A spray boom sticks out sideways from each rear leg of a drone. This part joins boom and leg, and lets the hose and cables into the boom.

Datum: the point where the boom's axis crosses the leg's.
- Leg: 40 mm tube, its lower end leaning outward 16° from vertical. An M6 bolt passes through it front to back at the datum.
- Boom: aluminium tube, 25 mm outside, 22 mm inside, rising outward at 7°. Its inner end lies 85 mm from the datum. It must be removable.
- A 16 mm hose and three 3.5 mm leads come from the front and enter the boom's end.
- The spray head hangs 678 mm out from the leg. Allow 50 N there for landings and knocks.
- One design must serve left and right.
- Constant contact with farm chemicals.
- 200 a year.

Two tubes at odd angles, a hose passage and a clamp in one piece are awkward to mould, and 200 a year is few. I print it in PA12 powder.

A sleeve 48 mm across and 44 mm long fits over the leg with a 40.4 mm bore, and the M6 bolt passes through bosses on it. From there a block 42 mm wide and 38 mm high runs along the boom's axis. It has a window 51 mm long and 23 mm high, enough for the 16 mm hose. The window goes right through, because turning the part round for the other leg swaps front and back.

At the window's inner end, 50 N makes about 33 N m. The upper and lower walls, 7.5 mm thick and 30.5 mm apart, carry this as 1.1 kN each, or 3.6 MPa. The window leaves no web between them, so each wall also bends under half the load: 25 N over half the window's length, 25.5 mm, adds 1.8 MPa and makes 5.4 MPa. A knock from front or rear is worse: it bends both walls edgewise, and 33 N m on their 3.84 cm³ makes about 8.6 MPa. Printed PA12 breaks at about 45 MPa, so the walls hold.

The boom slides 58 mm into a socket with a slit beneath. Two thread-forming screws close the slit, and loosening them frees the tube. For that the bore needs play, as its inner 7 mm lie behind the slit in the solid block, where nothing can give. A printed bore can come out 0.3 mm too small, and one drawn at 25.0 mm, the tube's own size, would then jam the tube there. So the bore is printed at 24.6 mm, then machine-reamed to 25.2 mm over all 58 mm. The model shows it reamed; for the print file, BOOM_BORE is set to 24.6. To grip the tube, the 1.5 mm slit closes by about 0.6 mm.

The model, in CadQuery:

```python
"""Boom root. On the rear leg's axis; hose and cable go into the boom through the window in its side. The tube starts inside the block, and a cone carries the block on along it."""

import math
import cadquery as cq

CLEAR = {3: 3.4, 4: 4.5, 5: 5.5, 6: 6.6, 8: 9}  # ISO 273 clearance holes
LEAD_IN = 0.8
PILOT = 3.4  # for 4.2 thread-forming screws in nylon
LEG_D = 40
LEG_LEAN = 16
LEG_DOWN = cq.Vector(math.sin(math.radians(LEG_LEAN)), 0, -math.cos(math.radians(LEG_LEAN)))  # along a right leg
SOCKET_BOSS = 27
BOOM_RISE = 7
BOOM_D = 25
BOOM_BORE = 25.2  # as reamed; set 24.6 for the print file
BOOM_START = 85
BOOM_SCREWS = (100, 128)
BOOM_LUG = 21


def along_boom(body):
    """Tilts a body built along X to the boom's rise."""
    return body.rotate((0, 0, 0), (0, 1, 0), -BOOM_RISE)


end, neck = BOOM_START + 58, BOOM_START + 8
leg = cq.Plane(origin=(0, 0, 0), xDir=(0, 1, 0), normal=LEG_DOWN)

# Leg socket and its cross boss
socket = (
    cq.Workplane(leg).workplane(offset=-22).circle(LEG_D / 2 + 4).extrude(44)
    .union(cq.Workplane("XZ").circle(8).extrude(SOCKET_BOSS, both=True))
)

# Block, cone and a lug for each clamp screw
boom = cq.Workplane("YZ").workplane(offset=10).rect(42, 38).extrude(neck - 10).edges("|X").fillet(6)
cone = (
    cq.Workplane("XZ")
    .polyline([(neck, 0), (neck, 18.5), (end, BOOM_D / 2 + 4), (end, 0)])
    .close()
    .revolve(360, (0, 0), (1, 0))
)
lugs = (
    cq.Workplane("XY")
    .workplane(offset=-BOOM_LUG - 5.5)
    .pushPoints([(x, -2) for x in BOOM_SCREWS])
    .rect(13, 20)
    .extrude(BOOM_LUG + 5.5 - 8)
)
boom = boom.union(cone).union(lugs)

# The tube's bore, with the chamfer at its mouth
bore = (
    cq.Workplane("XZ")
    .polyline([
        (BOOM_START, 0),
        (BOOM_START, BOOM_BORE / 2),
        (end - LEAD_IN, BOOM_BORE / 2),
        (end, BOOM_BORE / 2 + LEAD_IN),
        (end + 1, BOOM_BORE / 2 + LEAD_IN),
        (end + 1, 0),
    ])
    .close()
    .revolve(360, (0, 0), (1, 0))
)
passage = cq.Workplane("YZ").workplane(offset=30).circle((BOOM_D - 3) / 2).extrude(BOOM_START)
window = cq.Workplane("XY").box(BOOM_START - 8 - 26, 60, 23, centered=(False, True, True)).translate((26, 0, 0))
slit = cq.Workplane("XY").box(end - neck + 2, 1.5, 40, centered=(False, True, False)).translate((neck - 1, 0, -40))

# Clamp screws: clearance on one side of the slit, pilot on the other
screws = cq.Workplane("XZ").pushPoints([(x, -BOOM_LUG) for x in BOOM_SCREWS])
clearance = screws.circle(CLEAR[4] / 2).extrude(-13)
pilots = screws.circle(PILOT / 2).extrude(13)

root = socket.union(along_boom(boom))
for cutter in (bore, passage, window, slit, clearance, pilots):
    root = root.cut(along_boom(cutter))

root = root.cut(cq.Workplane(leg).workplane(offset=-30).circle((LEG_D + 0.4) / 2).extrude(60))
root = root.cut(cq.Workplane("XZ").circle(CLEAR[6] / 2).extrude(SOCKET_BOSS, both=True))

result = root
```
